- Holds the upper bearing of a 25 mm steering shaft, and guides a round plate that slides above it.
- Datum: shaft axis, on two machined ledges that support it from x = ±38.5 outward.
- Ledges: M5 threads at (±44, ±15) and 4 mm dowels at (±44, 0).
- Bearing: needle sleeve, 32 outside, 16 long, its middle 8.3 above the ledges.
- Sliding plate: 31.9 in diameter, between 25.7 and 33.8 above the ledges. A 3 mm pin on its rim must keep it from turning by more than about 0.1 degrees. A cable leaves on the opposite side.
- On top, at 36, sits a 46 mm square block with four M4 at (±17, ±17). A round spigot under it, 31.9 in diameter and 2.2 long, must be centred on the shaft axis by this part.
- Loads: 2.1 kN sideways at the bearing, 900 N upward from the block.
- Room: x = ±49. Need: 1200 a year.

Seen from the end this is an upside-down T, so I have the T extruded in 6061 with a little stock on foot and top, saw it 50 long and mill only what matters.

One straight bore of 31.97 runs right through. The needle sleeve presses into its lower part, the sliding plate runs in the upper, and the block's spigot enters the top with 0.07 mm of play, so the three are in line by themselves. The tower is 46 wide, which leaves 7 mm of wall.

The 10 mm wings reach out to the ledges. Half the upward load on a 21 mm lever bends each with 9.5 N m, only 11 MPa. Sideways, the two dowels hold the place: 2.1 kN shears each with 84 MPa.

A slot 3.03 wide and 10.5 deep crosses the top. The plate's pin slides in one side with 0.03 mm of play, and the cable leaves through the other. The M4 threads are 13 deep.

The model, in build123d:

```python
"""Bearing bridge. Carries the upper needle bearing and guides the force plate; its underside is z = 0."""

from build123d import *

LEAD_IN = 0.5
LEDGE_Z = 277
NEEDLE_SEAT = 31.97
BRIDGE_X, BRIDGE_L, BRIDGE_WING, BRIDGE_TOP, TOWER_W = 48.5, 50, 10, 313, 46
BRIDGE_SCREWS = [(x, y) for x in (-44, 44) for y in (-15, 15)]
BRIDGE_DOWELS = ((-44, 0), (44, 0))
DOWEL = 4
BLOCK_TAP = 13
BLOCK_SCREWS = [(x, y) for x in (-17, 17) for y in (-17, 17)]
GUIDE_SLOT = 3.03
GUIDE_SLOT_D = 10.5
CLEAR = {3: 3.4, 4: 4.5, 5: 5.5, 6: 6.6, 8: 9}
UP = (Align.CENTER, Align.CENTER, Align.MIN)
DOWN = (Align.CENTER, Align.CENTER, Align.MAX)


def blind_hole(d, depth):
    """Down from each of the locations in force; a thread is drawn at its major diameter."""
    Cylinder(d / 2, depth, align=DOWN, mode=Mode.SUBTRACT)


def bridge_section(stock=0):
    """As extruded, it has stock on its foot and top."""
    with BuildSketch() as section:
        with Locations((0, -stock)):
            Rectangle(2 * BRIDGE_X, BRIDGE_WING + stock, align=(Align.CENTER, Align.MIN))
            Rectangle(TOWER_W, BRIDGE_TOP - LEDGE_Z + 2 * stock, align=(Align.CENTER, Align.MIN))
        fillet(section.vertices().group_by(Axis.Y)[1], 1)
    return section.sketch


high = BRIDGE_TOP - LEDGE_Z
with BuildPart() as bridge:
    with BuildSketch(Plane.XZ):
        add(bridge_section())
    extrude(amount=BRIDGE_L / 2, both=True)
    Cylinder(NEEDLE_SEAT / 2, high, align=UP, mode=Mode.SUBTRACT)
    chamfer(bridge.edges().filter_by(GeomType.CIRCLE).sort_by(SortBy.RADIUS)[-2:], LEAD_IN)
    for spots, d in ((BRIDGE_SCREWS, CLEAR[5]), (BRIDGE_DOWELS, DOWEL + 0.02)):
        with Locations(*spots):
            Cylinder(d / 2, BRIDGE_WING, align=UP, mode=Mode.SUBTRACT)
    with Locations(*[(x, y, high) for x, y in BLOCK_SCREWS]):
        blind_hole(4, BLOCK_TAP)
    with Locations((0, 0, high)):  # the force plate's pin runs in one side, and the encoder's lead leaves by the other
        Box(TOWER_W, GUIDE_SLOT, GUIDE_SLOT_D, align=DOWN, mode=Mode.SUBTRACT)

result = bridge.part
```
